This part closes the end of a small gear on a motor shaft and holds the gear in place. The gear runs in grease, which must not creep up its bore and keyway into the motor.

- Datum: the gear's flat end face. It is solid out to 39 mm diameter; beyond that are tooth gaps.
- In the face: a 22 mm bore, and a keyway 6 mm wide that reaches 13.8 mm from the axis.
- The shaft ends 1 mm inside the face and has an M6 thread, 18 mm deep.
- The gear must be drawn firmly against a shoulder at its far end.
- Room: a pocket of 46 mm diameter, 11 mm deep from the face to the fixed rim of a reducer, for this part and the head of whatever holds it. On one side, from 18.7 mm off the axis outward, the reducer's own gears pass 7 mm below the face.
- Up to 3,800 rpm, in both directions.
- Yearly need: 300.

A plain disc does both jobs. It is 39 mm across, as wide as the solid part of the gear's face, and 5 mm thick, with a 6.6 mm hole for an M6 screw. With a sealing washer and a button head it takes about 9.3 of the 11 mm of room. The disc's edge, 19.5 mm off the axis, reaches over the reducer's gears and clears them by 7 − 5 = 2 mm. Because the shaft ends 1 mm short, the disc bears on the gear and not on the shaft.

An O-ring of 30 × 2.5 mm seals the face. Its groove starts at 14.55 mm radius, just outside the keyway's corners at √(13.8² + 3²) = 14.1 mm, so one ring closes bore and keyway together. The groove is 2 mm deep and squeezes the ring by a fifth. It lies outside the bore's edge, so the disc keeps its full thickness where it spans the bore.

C45 bar is turned and the groove milled; blackening is enough in grease.

CAD program (CadQuery, mm):

```python
"""Pinion cap. It draws the pinion on to the shoulder of the motor's shaft. Its O-ring and the sealing washer under its screw keep the grease out of bore and keyway."""

import cadquery as cq

CORD, GROOVE = 2.5, (3.4, 2)  # the grease rooms' O-rings: a fifth squeezed, in grooves of this width and depth
CLEARANCE = {3: 3.4, 4: 4.5, 5: 5.5, 6: 6.6, 8: 9, 10: 11, 14: 15.5}
END_SCREW = 6
PINION_CAP = (39, 5)
CAP_RING = 30

PINION_CAP_BLANK = (
    cq.Workplane("XY")
    .circle(PINION_CAP[0] / 2)
    .circle(CLEARANCE[END_SCREW] / 2)
    .extrude(PINION_CAP[1])
    .edges("%CIRCLE")
    .chamfer(0.3)
)

# The groove of an O-ring in a face.
wide, deep = GROOVE
radius = (CAP_RING + CORD) / 2
CAP_GROOVE = cq.Workplane("XY").circle(radius + wide / 2).circle(radius - wide / 2).extrude(deep)

result = PINION_CAP_BLANK.cut(CAP_GROOVE)
```
